A circuit board on a robot's gripper needs protection from cutting dust and knocks, but operators must see its lamps.

Measured from the middle of the space, on the plate that carries the board:
- Two posts, 138.5 mm high with M5 threads, at (−62, 52) and (62, −52)
- Space on the plate: 230 mm in x, 168 mm in y
- Board 110 x 70 mm, centred at (20, 0); its lamps lie within 70 x 65 mm round (26, 3)
- A clear pane, 92 x 88 mm, will be bonded inside over the lamps
- Cables enter on the −x side through a frame standing on the plate, 110 mm wide, 40 mm high and 16 mm deep, centred 106 mm from the middle
- Must lift off without unplugging cables
- Light, since it rides on the arm
- 200 a year

A box open at the bottom covers the board and lifts straight off its two posts. It is cut from one sheet of 1.5 mm DC01 and the four walls are bent down, which takes four bends and no welding, but leaves a slit of about 2 mm at each corner. Powder coating protects it. Cutting dust would drift in through these four slits, so each is closed from inside with a bead of sealant, over its full height, after coating. Dust would also get in under the walls and round the cable frame, where gaps of 0.5 and 1 mm are left. A strip of soft foam, 5 mm thick, is therefore stuck to the outside of the walls, along their lower edges and round the notch for the frame. It reaches 2 mm past the edge, so it presses on the plate and the frame, and comes off with the hood. The heads of the two screws on top of the frame stand only 1.75 mm from the wall, so the foam is cut down to 1.5 mm thick there, over a width of 12 mm at each head. The program draws the bare sheet, without the sealant and the foam.

Outside it measures 200 x 150 mm, and 210 x 160 mm over the foam, so it stays within the space and covers board and posts. The walls end 0.5 mm above the plate; the posts carry the hood, and it cannot rock on its edges.

The top has a 72 x 68 mm window over the lamps, which leaves a 10 mm border for bonding the pane. On the −x side the wall has a notch, 112 mm wide and open at the bottom. It slips over the cable frame with 1 mm to spare at each side and above, so the cables stay plugged in when the hood comes off.

CAD program (build123d, mm):

```python
"""Tool hood."""

import math
from collections import namedtuple
from build123d import *

PITCH = {3: 0.5, 4: 0.7, 5: 0.8, 6: 1, 8: 1.25, 10: 1.5, 12: 1.75, 16: 2, 20: 2.5}
CLEAR = {3: 3.4, 4: 4.5, 5: 5.5, 6: 6.6, 8: 9, 10: 11, 12: 13.5, 16: 17.5, 20: 22}
HOOD_H = 140
HOOD_T = 1.5
HOOD_POSTS = [(-62, 52), (62, -52)]
TOOL_HOOD = (200, 150)
ENTRY = (16, 110, 40)
CUT = Mode.SUBTRACT
Seat = namedtuple("Seat", "name d top floor rough at lead island", defaults=(0, (0, 0), 0, 0))
Pocket = namedtuple("Pocket", "name outline top floor rough", defaults=(None,))
Groove = namedtuple("Groove", "name d top floor rough")
Sheet = namedtuple("Sheet", "t outline holes flanges windows", defaults=((), ()))  # holes: (x, y, d), (x, y, w, h) or (x, y, w, h, corner radius); windows: outlines
Flange = namedtuple("Flange", "edge length way holes", defaults=(1, ()))  # on the outline's edge of that number, bent up (1) or down (-1)


def shifted(points, by):
    return [(x + by[0], y + by[1], *rest) for x, y, *rest in points]


def oblong(w, h, r=0, at=(0, 0)):
    return shifted([(-w / 2, -h / 2, r), (w / 2, -h / 2, r), (w / 2, h / 2, r), (-w / 2, h / 2, r)], at)


def outline(points):
    """A face through (x, y) or (x, y, corner radius)."""
    spots, corners = [Vector(*p[:2]) for p in points], []
    for k, p in enumerate(points):
        here, r = spots[k], p[2] if len(p) > 2 else 0
        back, on = (spots[k - 1] - here).normalized(), (spots[(k + 1) % len(spots)] - here).normalized()
        half = math.radians(back.get_angle(on)) / 2
        corners.append([here + back * (r / math.tan(half)), here + (back + on).normalized() * (r / math.sin(half) - r), here + on * (r / math.tan(half))] if r else [here])
    edges = []
    for this, following in zip(corners, corners[1:] + corners[:1]):
        edges += [Edge.make_three_point_arc(*this)] if len(this) > 1 else []
        edges += [Edge.make_line(this[-1], following[0])] if (this[-1] - following[0]).length > 1e-5 else []
    return Face(Wire(edges))


def spun(profile, at=((0, 0),)):
    solid = Solid.revolve(Plane.XZ * outline(profile), 360, Axis.Z)
    return [Pos(x, y) * solid for x, y in at]


def spin(profile, on=Plane.XY, mode=Mode.ADD, at=((0, 0),)):
    """Revolves (radius, height) about the plane's normal, once at each point."""
    add([on.location * solid for solid in spun(profile, at)], mode=mode)


def rod(d, z0, z1, on=Plane.XY, mode=Mode.ADD, at=((0, 0),)):
    spin([(0, z0), (d / 2, z0), (d / 2, z1), (0, z1)], on, mode, at)


def pad(points, z0, z1, on=Plane.XY, mode=Mode.ADD, draft=0):
    """Extrudes an outline from z0 to z1."""
    extrude(on.offset(z0) * outline(points), abs(z1 - z0), dir=on.z_dir * (z1 - z0), mode=mode) if not draft else taper(points, z0, z1, on, mode, draft)


def taper(points, z0, z1, on, mode, draft):
    """Lofts an outline to a smaller copy, whose sides lean in by the draft or more."""
    box, lean = outline(points).bounding_box(), 2 * abs(z1 - z0) * math.tan(math.radians(draft))
    (cx, cy, _), fx, fy = box.center(), 1 - lean / box.size.X, 1 - lean / box.size.Y
    small = [(cx + (x - cx) * fx, cy + (y - cy) * fy, *(r * min(fx, fy) for r in rest)) for x, y, *rest in points]
    loft([on.offset(z0) * outline(points), on.offset(z1) * outline(small)], ruled=True, mode=mode)


def tap_drill(holes):
    """Diameter and depth of the hole under a thread."""
    pitch = holes.pitch or PITCH[holes.d]
    return round(holes.d - pitch + 0.01, 1), holes.depth + 3 * pitch


def cutters(f):
    """What a feature takes away."""
    if isinstance(f, Pocket):
        return [Solid.extrude(Pos(0, 0, f.floor) * outline(f.outline), (0, 0, f.top - f.floor))]
    r = f.d / 2
    if isinstance(f, Seat):
        i = f.island / 2
        mouth = [(r, f.top - f.lead), (r + f.lead, f.top)] if f.lead and not i else [(r, f.top)]
        tip = [(i - f.lead, f.top), (i, f.top - f.lead)] if f.lead and i else [(i, f.top)]
        return spun([(i, f.floor), (r, f.floor), *mouth, *tip], [f.at])
    if isinstance(f, Groove):
        return spun([(0, f.floor), (r, f.floor), (r, f.top), (0, f.top)])
    if f.how == "tap":
        core, deep = tap_drill(f)
        return spun([(0, f.top), (r, f.top), (r, f.top - f.depth), (core / 2, f.top - f.depth), (core / 2, f.top - deep), (0, f.top - deep - 0.3 * core)], f.at)
    return spun([(0, f.top), (r, f.top), (r, f.top - f.depth), (0, f.top - f.depth - (0 if f.how == "flat" else 0.3 * f.d))], f.at)


def machine(setups):
    """Cuts the listed seats, pockets and holes."""
    for on, features in setups:
        add([on.location * cutter for f in features for cutter in cutters(f)], mode=CUT)


def pierce(holes, t, on=Plane.XY):
    for x, y, *size in holes:
        pad(oblong(*(*size, 2)[:3], (x, y)), -t, 2 * t, on, CUT) if len(size) > 1 else rod(size[0], -t, 2 * t, on, CUT, [(x, y)])


def bend_radius(t):
    return t if t < 5 else 1.5 * t if t <= 10 else math.ceil(2.25 * t)


def folded(sheet):
    """A plate on z = 0 with square flanges."""
    t, middle = sheet.t, bend_radius(sheet.t) + sheet.t / 2
    with BuildPart() as piece:
        pad(sheet.outline, 0, t)
        pierce(sheet.holes, t)
        for window in sheet.windows:
            pad(window, 0, t, mode=CUT)
        for flange in sheet.flanges:
            a, b = (Vector(*sheet.outline[k % len(sheet.outline)][:2]) for k in (flange.edge, flange.edge + 1))
            along, up = (b - a).normalized(), Vector(0, 0, flange.way)
            out, centre = along.cross(Vector(0, 0, 1)), a + Vector(0, 0, t / 2) + up * middle
            end = Face(Wire.make_polygon([a, b, b + Vector(0, 0, t), a + Vector(0, 0, t)]))
            add(Solid.revolve(end, 90, Axis(centre, out.cross(up))))
            wall = Plane(centre + (b - a) / 2 + out * (middle - flange.way * t / 2), x_dir=along, z_dir=along.cross(up))
            pad(oblong((b - a).length, flange.length, 0, (0, flange.length / 2)), 0, t, wall)
            pierce(flange.holes, t, wall)
    return piece.part


def holes(points, d):
    return [(x, y, d) for x, y in points]


def hood(size, top_holes=(), end_holes=()):
    """Its top lies on z = 0, and four walls hang from it."""
    walls = [Flange(k, HOOD_H - 2 * HOOD_T - 0.5, -1, end_holes if k == 3 else ()) for k in range(4)]
    return Sheet(HOOD_T, oblong(size[0] - 4 * HOOD_T, size[1] - 4 * HOOD_T), list(top_holes), walls)


LAMP_WINDOW = (26, 3, 72, 68)  # over the board's lamps
# After coating, sealant closes the corner slits from inside, and soft foam the gaps under the walls and round the cable frame.
TOOL_HOOD_SHEET = hood(TOOL_HOOD, holes(HOOD_POSTS, CLEAR[5]) + [LAMP_WINDOW], [(0, HOOD_H - 2 * HOOD_T, ENTRY[1] + 2, 2 * ENTRY[2] + 2)])
sheet = TOOL_HOOD_SHEET
cuts = ()

with BuildPart() as piece:
    add(folded(sheet))
    machine(cuts)

result = piece.part
```
